The log shield of a crawler has an 8 mm steel floor. Along each side edge stands a 6 mm side plate that braces the wall at the floor's front end. Its rear end is very low and needs backing from below.

Datum: the side plate's rear tip, measured forward along its foot.

- The side plate is 6 mm high at the tip and about 135 mm high at 177 mm.
- A cross flange supports the floor from behind up to 5 mm; in front of that the floor's edge hangs free.
- When chains pull on the wall, the side plate presses on the floor with up to 16 kN near its tail.
- With the shield lowered, a moving track passes below. Stay within 30 mm of the floor's underside.
- Two per machine, 40 a year; mud and bark.

The side plate is stiff where it is tall, so only its low rear stretch needs help. A rib on edge under the floor gives the most stiffness for its mass.

I laser-cut it from 10 mm S355 and weld it under the floor, beside the line of the side plate. It is 180 mm long, which reaches forward to where the side plate is more than 135 mm high and needs no backing.

The rib is 20 mm deep from about 30 to 108 mm along its length. That leaves 10 mm of the permitted depth free above the track. A deeper rib would be stiffer, but the lowered shield brings it close to the cleats.

At the rear it starts 8 mm deep, close to the cross flange, and reaches full depth within about 30 mm. Forward it tapers to 5 mm, so the stiffness doesn't end in a step. 20 mm radii ease the two lower corners.

CAD program (build123d, mm):

```python
"""Floor keel: the rib under the floor.

y runs forward from the rib's rear end, which lies 13 mm in front of the side plate's rear tip; z = 0 is the floor's underside, z up.
"""

from build123d import *

KEEL = (180, 20, 10)


def rounded(corners):
    """A face from corners (x, y) or (x, y, radius)."""
    points = [c[:2] for c in corners]
    if sum(a[0] * b[1] - a[1] * b[0] for a, b in zip(points, points[1:] + points[:1])) < 0:
        points.reverse()
    face = Face(Wire.make_polygon(points))
    for x, y, radius in (c for c in corners if len(c) == 3):
        face = face.fillet_2d(radius, [face.vertices().sort_by_distance((x, y, 0))[0]])
    return face


long, high, t = KEEL
with BuildPart() as keel:
    with BuildSketch(Plane.YZ):
        add(rounded([(0, 0), (0, -8), (25, -high, 20), (110, -high, 20), (long, -5), (long, 0)]))
    extrude(amount=t / 2, both=True)

result = keel.part
```
